- Removable cover for a glue tank at 4.5 bar, opened by hand for each refill.
- Datum: the tank's axis and the flat top of its rim, 140 mm outside. An O-ring lies in the rim, in a groove from 125 to 133 mm across.
- Three M8 swing bolts stand 84 mm from the axis, at 87, 207 and 327 degrees. They must swing outward once their nuts are loosened, without the nuts coming off. Each nut's foot is 20 mm across.
- Four fittings with G1/4 male threads, 8 mm long, screw in at x, y = (7, -35), (22, 46), (-43, 24) and (2, 7) mm.
- Glue vapour inside; isopropyl alcohol for cleaning.
- 300 a year.

Because the rim carries the O-ring groove, the lid can be a flat plate. I laser cut it from 8 mm 304, chamfer its outline, mill a recess for each nut, then drill and tap it.

The pressure acts inside the ring's 133 mm outer edge and lifts with 6.25 kN. Taken as held all round at the bolts' radius, the middle of the plate bends with 56 MPa, and a hole's edge there with about twice that. Annealed 304 yields near 205 MPa. The 8 mm also gives each G1/4 fitting six turns of thread.

The disc is 156 mm across, so its edge overhangs the rim by 8 mm for lifting. Left sharp from the laser, that edge could cut the hand that lifts it, so the whole outline, ears and slots included, has a 0.5 mm chamfer above and below. Three ears, 26 mm wide, reach out to 96 mm from the axis. Each has a 9 mm slot, open outward, whose round end is centred on the bolt. The nut bears on metal at both sides of the slot. On a flat ear, a nut that works loose could let its bolt swing out with pressure still in the tank. So each ear has a round recess in its top, 21 mm across and 1.5 mm deep, centred on the bolt: the 20 mm foot sits behind a lip until the nut is backed off by more than that depth, which takes over a turn. Then the bolt swings straight out. The recess's edges are only deburred, to keep the lip square. Each bolt holds a third of the lift, 2.1 kN, at 10.5 mm from the recess's inner edge; on a width of 26 mm, the 6.5 mm left under the nut bend with about 120 MPa.

CAD program (FreeCAD, mm):

```python
"""Tank lid."""

import math

import FreeCAD as App
import Part
from FreeCAD import Vector

G14 = 13.16
LID_D, LID_T, EAR_W, EAR_REACH, EAR_SLOT = 156, 8, 26, 96, 9
EAR_R = 4
SWING_R = 84
SWING_ANGLES = (87, 207, 327)
RECESS_D, RECESS_DEPTH = 21, 1.5  # keeps each nut's 20 mm foot behind a lip
EDGE_CHAMFER = 0.5  # on the outline, by which the lid is lifted
REGULATOR_AT = (7, -35)
OUTLET_AT = (22, 46)
RELIEF_AT = (-43, 24)
VENT_AT = (2, 7)

Z = Vector(0, 0, 1)


def polar(angle, x, y):
    """The point x out along the ray at angle, and y to its left."""
    return App.Rotation(Z, angle).multVec(Vector(x, y, 0))


half_w, half_slot = EAR_W / 2, EAR_SLOT / 2
root = math.sqrt((LID_D / 2) ** 2 - half_w**2)  # where an ear leaves the disc
corner = EAR_R * (1 - math.sqrt(0.5))
step = 360 / len(SWING_ANGLES)

outline = []
for angle in SWING_ANGLES:
    p = [
        polar(angle, x, y)
        for x, y in (
            (root, -half_w),
            (EAR_REACH - EAR_R, -half_w),
            (EAR_REACH - corner, -half_w + corner),
            (EAR_REACH, -half_w + EAR_R),
            (EAR_REACH, -half_slot),
            (SWING_R, -half_slot),
            (SWING_R - half_slot, 0),
            (SWING_R, half_slot),
            (EAR_REACH, half_slot),
            (EAR_REACH, half_w - EAR_R),
            (EAR_REACH - corner, half_w - corner),
            (EAR_REACH - EAR_R, half_w),
            (root, half_w),
        )
    ]
    outline += [
        Part.LineSegment(p[0], p[1]),
        Part.Arc(p[1], p[2], p[3]),
        Part.LineSegment(p[3], p[4]),
        Part.LineSegment(p[4], p[5]),
        Part.Arc(p[5], p[6], p[7]),
        Part.LineSegment(p[7], p[8]),
        Part.LineSegment(p[8], p[9]),
        Part.Arc(p[9], p[10], p[11]),
        Part.LineSegment(p[11], p[12]),
        Part.Arc(
            p[12],
            polar(angle + step / 2, LID_D / 2, 0),
            polar(angle + step, root, -half_w),
        ),
    ]

lid = Part.Face(Part.Wire([g.toShape() for g in outline])).extrude(Vector(0, 0, LID_T))
rims = [e for e in lid.Edges if abs(e.CenterOfMass.z - LID_T / 2) > LID_T / 4]
lid = lid.makeChamfer(EDGE_CHAMFER, rims)

cuts = []
for angle in SWING_ANGLES:
    recess = Part.makeCylinder(
        RECESS_D / 2, RECESS_DEPTH + 1, Vector(SWING_R, 0, LID_T - RECESS_DEPTH)
    )
    recess.rotate(Vector(0, 0, 0), Z, angle)
    cuts.append(recess)
for x, y in (REGULATOR_AT, OUTLET_AT, RELIEF_AT, VENT_AT):
    cuts.append(Part.makeCylinder(G14 / 2, LID_T + 2, Vector(x, y, -1)))

result = lid.cut(cuts)
Part.show(result)
```
